A mock endoscope enters a soft black deck through a 77 mm hole. Close the hole round it.
- Datum: the pivot; the deck's surface is 2.85 mm above it.
- A fork below turns ±30° with the endoscope. Its two cheeks have round tops of 8 mm radius about the pivot, 27 mm apart inside and 39 mm outside. From 3.4 mm above the pivot they spread downward, and 0.85 mm above it they reach 9.2 mm to front and rear. An angle sensor stands 5 mm out from one cheek.
- Between the cheeks a block 25 mm wide tilts. From it rises a 14 mm sleeve with an 18 mm ring, which leans toward the user from 76° down to 16° above the deck. The stops let it go 0.4° further. As it tilts, the block reaches 14.1 mm in front of the pivot and 17.2 mm behind.
- The endoscope slides through block and sleeve, on a line through the pivot. Its tail, with an 11.5 mm flange at the end, slopes down under the deck behind the pivot.
- The lid must not hinder the turning, the tilt or the slide, and lies flush where it can.
- There is no room for screws. It carries no load but a touch.
- The endoscope is fitted after the lid.
- 150 a year.

A fixed lid would need an opening for every direction at once. Mine turns with the fork, so it only has to clear the tilt and the slide.

It is a 2 mm disc of 75 mm diameter, which leaves 1 mm all round. The cheeks rise above the deck, so a half barrel of 10 mm outside radius covers them. Inside it fits their round tops with 0.05 mm to spare and is bonded there. The barrel is 54 mm long, enough to cover the sensor, and the same at both ends.

The tilting block gets a window 26.4 mm wide, which leaves a cap of the barrel over each cheek. It ends 21 mm behind the pivot. An end at 18 mm clears the block by 0.8 mm, but not the endoscope's tail: at 16° the flange passes only 0.03 mm under such an edge, and with the play in the stop it catches there. At 21 mm the flange has over 0.8 mm at 16°, and still 0.7 mm at the end of that play. At its lowest the sleeve lies partly below the surface near the pivot, so a 19.2 mm slot runs from there to the front edge. With the endoscope raised, that slot stays open, and so do 11 mm of the window behind the block; I accept this for the full tilt.

Thin walls, a barrel and a slot in one small piece suit resin printing, in black.

CAD program (FreeCAD, mm):

```python
"""Scope lid. Lies flush in the deck cover and turns with the fork, on whose cheeks it is bonded."""

import math
import FreeCAD as App
import Part
from FreeCAD import Vector

PLATE = 6.35
RIM_H = 14
COVER_T = 5
SCOPE_HOLE = 77
SCOPE_DEPTH = 5.5
TROCAR_RING = (18, 4)
GUIDE_HW = 12.5
FORK_OUT = 19.5
FORK_R = 8
ENCODER = (12, 5)
LID_T, LID_GAP, LID_WINDOW = 2, 1, (-15, 21)  # the guide tilts in the window, and the tail's flange passes under its rear edge
LID_TOP = SCOPE_DEPTH + PLATE + COVER_T - RIM_H


def sin(degrees):
    return math.sin(math.radians(degrees))


def cos(degrees):
    return math.cos(math.radians(degrees))


def polar(radius, degrees):
    return radius * cos(degrees), radius * sin(degrees)


seat_r, (front, rear), half = FORK_R + 0.05, LID_WINDOW, FORK_OUT + ENCODER[1] + 0.5

# barrel over the fork, kept above the underside of the lid
length = 2 * (half + LID_T)
barrel = Part.makeCylinder(FORK_R + LID_T, length, Vector(0, 0, -length / 2))
barrel = barrel.rotated(Vector(0, 0, 0), Vector(0, 1, 0), 90)
upper = Part.makeBox(2 * SCOPE_HOLE, 2 * SCOPE_HOLE, SCOPE_HOLE,
                     Vector(-SCOPE_HOLE, -SCOPE_HOLE, LID_TOP - LID_T))
disc = Part.makeCylinder(SCOPE_HOLE / 2 - LID_GAP, LID_T, Vector(0, 0, LID_TOP - LID_T))
lid = barrel.common(upper).fuse(disc).removeSplitter()

# seat on the fork, with flared sides
right = Vector(-half, *polar(seat_r, 28))
left = Vector(-half, *polar(seat_r, 152))
foot_left = Vector(-half, -seat_r - 2, 0)
foot_right = Vector(-half, seat_r + 2, 0)
profile = Part.Wire([
    Part.Arc(right, Vector(-half, 0, seat_r), left).toShape(),
    Part.LineSegment(left, foot_left).toShape(),
    Part.LineSegment(foot_left, foot_right).toShape(),
    Part.LineSegment(foot_right, right).toShape(),
])
seat = Part.Face(profile).extrude(Vector(2 * half, 0, 0))
lid = lid.cut(seat).removeSplitter()

# window for the guide and slot for the trocar
cut_h = FORK_R + 2 * LID_T
window_w = 2 * GUIDE_HW + 1.4
window = Part.makeBox(window_w, rear - front, cut_h, Vector(-window_w / 2, front, 0))
window = window.makeFillet(1, [e for e in window.Edges if e.BoundBox.ZLength > cut_h / 2])
slot_w = TROCAR_RING[0] + 1.2
slot = Part.makeBox(slot_w, SCOPE_HOLE, cut_h, Vector(-slot_w / 2, -SCOPE_HOLE, 0))
lid = lid.cut(window.fuse(slot)).removeSplitter()

result = lid
Part.show(result)
```
